Needed: a support under the overhanging front of a machine pedestal's top plate, 30 a year.

Datum: the corner where the column's flat front face (x = 0) meets the plate's underside (z = 0), x forward.

- The top plate is mild steel, 13 mm thick and 283 mm wide, and reaches to x = 221.
- Guides above press it down with 3.9 kN at x = 164. One hangs on a wall that stands over the part; the other lies 113 mm to the side of the part's middle. Leave the bolted housing above it out of account.
- The column is a steel tube with an 8 mm wall, 130 mm wide and 206 mm high below the plate.
- The column's own weld to the plate runs across the corner.
- In line with the part, the plate has a 16 mm hole at x = 121, through which a key must pass from below.
- Release agent drips on it.

Without support the plate alone would sag: 3.9 kN on a 164 mm cantilever, 283 x 13 mm in section, gives about 0.5 mm. A triangular web under it cures most of that for load in line with it, cut by laser from 10 mm S235 and welded to column and plate.

It reaches 101 mm forward, which leaves 12 mm to the edge of the key hole. Only 63 mm of the plate's lever then stays unsupported, but the plate still tilts over the web's tip. Taken as clamped at the column and propped at 101 mm, it sags under a load in line with the web by 3.9 kN x 63² x (4 x 63 + 3 x 101) / (12 x E x I) = 0.07 mm, with E = 210 GPa and I = 283 x 13³ / 12 mm⁴. The give of the column's 8 mm wall, on whose middle the web bears, comes on top.

Load on the guide to the side also twists the plate. With all 3.9 kN there, that adds up to 3.9 kN x 113² x 164 / (G x 283 x 13³ / 3) = 0.5 mm at that guide, with G = 81 GPa. A web in the middle doesn't cure this: the housing bolted on top has to hold it, and its stiffness, left out here, must be worked out before that guide is relied on.

Along the column it is 142 mm high, 130 mm of it in contact. There the bending stress is 3.9 kN x 164 mm / (10 x 130² / 6 mm³) = 23 MPa.

The inner corner is cut off by 12 x 12 mm to clear the column's weld. Both tips end in a 6 mm nose instead of a sharp point, which a weld would burn away. It is tumbled, then painted with the pedestal.

The model, in OpenSCAD:

```openscad
// Gusset.

$fn = 96;

// The box that the piece fills in the robot: [x0, x1, y0, y1, z0, z1].
// The piece's own origin is its low corner.
COLUMN_X1 = -221;
COLUMN_Z1 = 226;
GUSSET = [COLUMN_X1, -120, -98, -88, 84, COLUMN_Z1];
GUSSET_NOSE = 6;

width = GUSSET[1] - GUSSET[0];
thickness = GUSSET[3] - GUSSET[2];
height = GUSSET[5] - GUSSET[4];

module gusset() {
    n = GUSSET_NOSE;
    // the inner corner is sniped to clear the column's weld
    translate([0, thickness, 0])
        rotate([90, 0, 0])
            linear_extrude(height = thickness)
                polygon([
                    [0, 0],
                    [n, 0],
                    [width, height - n],
                    [width, height],
                    [2 * n, height],
                    [0, height - 2 * n]
                ]);
}

gusset();
```
